This is the top cover of a two-wheeled combat robot that must also drive upside down. Positions are from the middle of the body, x to the right and y to the rear.

- The body is 330 mm wide and 305 mm long. Its folded walls offer M4 threads at (0, ±141), (±85, ±141), (±151, ±141) and (±151, ±97), each up to 0.4 mm out of place.
- Two tyres, 229 mm in diameter and 70 mm wide, with shoulders rounded to 30 mm, are centred at (±109, 0). Their axle is 93.5 mm below the cover's underside. They come up through it and need 8 mm of air all round.
- A 10 mm lamp at (55, -28) ends 1 mm below the cover and must be seen from above.
- A 2.6 mm aerial wire rises at (-64, -52).
- The radio lies under the middle. Its cable ties end 10.7 mm below the cover's underside.
- A hand may press on the middle with 250 N.

Build quantity: one a year.

The cover is one 2 mm sheet of 5052, punched and embossed on a turret press, which suits its many openings.

At the cover's height a tyre is still 132 mm long. Each opening is 156 mm long and runs from x = 61 to 154, which leaves about 12 mm at the ends, 13 mm inside and 10 mm outside, measured level. But the tyre bulges towards the ends below the cover. Their lower edges are √(78² + 93.5²) = 121.8 mm from the axle and so only 7.3 mm from the tread, which misses the 8 mm. The openings must become 160 mm long, which gives 8.5 mm there. The aerial comes up through the left one. A 12 × 23 mm notch in the right opening's inner edge uncovers the lamp; the left has the same notch. The openings' outer corners are cut off at a slant, which still leaves about 17 mm to the tyres' rounded shoulders.

The screw holes are 5 mm, which takes up the error of the folded walls.

Between the openings 122 mm of sheet remains, and 98 mm at the notches. Under 250 N over the 282 mm between screw rows, it sees about 110 MPa if the ends clamp and 230 MPa if they hinge. That straddles the yield point, so it needs a test. The middle sags about 5 mm in the first case and 20 mm in the second, and the radio's ties are 10.7 mm below, so the test must also show that the sheet stays off them. The raised lozenges, 1.4 mm high, add some stiffness.

CAD program (FreeCAD, mm):

```python
"""Lid."""

import math
import FreeCAD as App
import Part
from FreeCAD import Vector

SHELL_W = 330
SHELL_L = 305
SKIN = 2
OPENING_IN, OPENING_OUT, OPENING_L = 61, 154, 156
OPENING_BEVEL, OPENING_SLANT = 23, 18  # length and angle of the cut across each outer corner
NOTCH_DEPTH, NOTCH_L, NOTCH_Y = 12, 23, -33
LID_SCREW_X, LID_SCREW_Y, LID_SCREW_MID, TAB_Y = 151, 141, 85, 97
TREAD_PITCH = 37.5
TREAD_ROW = 20
LOZENGE_L, LOZENGE_SHORT, LOZENGE_W, LOZENGE_H = 26, 11, 2.4, 1.4
EDGE_MARGIN = 3
HEAD_MARGIN = 6
WIDE = {4: 5, 6: 7}  # clearance where a pattern crosses bends or welds
END_SCREW_XS = [-LID_SCREW_X, -LID_SCREW_MID, 0, LID_SCREW_MID, LID_SCREW_X]
LID_SCREWS = [(x, s * LID_SCREW_Y) for s in (-1, 1) for x in END_SCREW_XS] + [(s * LID_SCREW_X, y) for s in (-1, 1) for y in (-TAB_Y, TAB_Y)]


def corners(x, y):
    return [(sx * x, sy * y) for sx in (-1, 1) for sy in (-1, 1)]


def polar(radius, angles):
    return [(radius * math.cos(math.radians(a)), radius * math.sin(math.radians(a))) for a in angles]


def tread(field, first_row, keep_clear=()):
    """(x, y, angle, length) of each lozenge inside field and off the boxes to keep clear; where a whole one has no room, its half."""

    def fits(x, y, length):
        reach = (length - LOZENGE_W) / 2 * math.cos(math.radians(45)) + LOZENGE_W / 2 + LOZENGE_H
        x0, y0, x1, y1 = field
        return x0 + reach <= x <= x1 - reach and y0 + reach <= y <= y1 - reach and not any(a - reach < x < c + reach and b - reach < y < d + reach for a, b, c, d in keep_clear)

    found, half = [], (LOZENGE_L - LOZENGE_SHORT) / 2 * math.cos(math.radians(45))
    for row in range(-9, 10):
        lean = -1 if row % 2 else 1
        for column in range(-5, 5):
            x, y = (column + row % 2 / 2) * TREAD_PITCH, first_row + row * TREAD_ROW
            choices = [(x, y, LOZENGE_L), *((x + s * half, y + s * lean * half, LOZENGE_SHORT) for s in (-1, 1))]
            found += [(u, v, 45 * lean, length) for u, v, length in choices if fits(u, v, length)][:1]
    return found


def head_room(places):
    return [(x - HEAD_MARGIN, y - HEAD_MARGIN, x + HEAD_MARGIN, y + HEAD_MARGIN) for x, y in places]


def lozenge(length):
    half = (length - LOZENGE_W) / 2
    top = LOZENGE_W / 2
    base = top + LOZENGE_H
    section = [Vector(-half, y, z) for y, z in ((-base, 0), (base, 0), (top, LOZENGE_H), (-top, LOZENGE_H), (-base, 0))]
    bar = Part.Face(Part.makePolygon(section)).extrude(Vector(2 * half, 0, 0))
    ends = []
    for x, turn in ((half, -90), (-half, 90)):
        end = Part.makeCone(base, top, LOZENGE_H, Vector(0, 0, 0), Vector(0, 0, 1), 180)
        ends.append(end.rotated(Vector(0, 0, 0), Vector(0, 0, 1), turn).translated(Vector(x, 0, 0)))
    return bar.fuse(ends).removeSplitter().Solids[0]


def embossed(panel, lozenges):
    """The panel, whose outer face lies at z = SKIN, with the lozenges raised from behind."""
    bars = {length: lozenge(length) for length in (LOZENGE_L, LOZENGE_SHORT)}
    hollows = [bars[length].rotated(Vector(0, 0, 0), Vector(0, 0, 1), angle).translated(Vector(x, y, 0)) for x, y, angle, length in lozenges]
    raised = [hollow.translated(Vector(0, 0, SKIN)) for hollow in hollows]
    return panel.fuse(raised).removeSplitter().cut(hollows)


def margined(boxes, m=EDGE_MARGIN):
    return [(x0 - m, y0 - m, x1 + m, y1 + m) for x0, y0, x1, y1 in boxes]


def lid_windows():
    """(x0, y0, x1, y1) of the two wheel openings and of their notches."""
    right = [(OPENING_IN, -OPENING_L / 2, OPENING_OUT, OPENING_L / 2), (OPENING_IN - NOTCH_DEPTH, NOTCH_Y - NOTCH_L / 2, OPENING_IN, NOTCH_Y + NOTCH_L / 2)]
    return right + [(-x1, y0, -x0, y1) for x0, y0, x1, y1 in right]


def lid_bevels():
    """The corners of the triangle that stays in each outer corner of the openings: square corner, on the end, on the side."""
    along, across = polar(OPENING_BEVEL, [OPENING_SLANT])[0]
    return [[(sx * (OPENING_OUT - u), sy * (OPENING_L / 2 - v)) for u, v in ((0, 0), (across, 0), (0, along))] for sx, sy in corners(1, 1)]


def lid_tread():
    m = EDGE_MARGIN
    return tread((m - SHELL_W / 2, m - SHELL_L / 2, SHELL_W / 2 - m, SHELL_L / 2 - m), 0, margined(lid_windows()) + head_room(LID_SCREWS))


lid = Part.makeBox(SHELL_W, SHELL_L, SKIN, Vector(-SHELL_W / 2, -SHELL_L / 2, 0))
for x0, y0, x1, y1 in lid_windows():
    lid = lid.cut(Part.makeBox(x1 - x0, y1 - y0, SKIN, Vector(x0, y0, 0)))
bevels = []
for bevel in lid_bevels():
    points = [Vector(x, y, 0) for x, y in bevel]
    bevels.append(Part.Face(Part.makePolygon(points + points[:1])).extrude(Vector(0, 0, SKIN)))
lid = lid.fuse(bevels).removeSplitter()
lid = lid.cut([Part.makeCylinder(WIDE[4] / 2, SKIN, Vector(x, y, 0)) for x, y in LID_SCREWS])

result = embossed(lid, lid_tread())
Part.show(result)
```
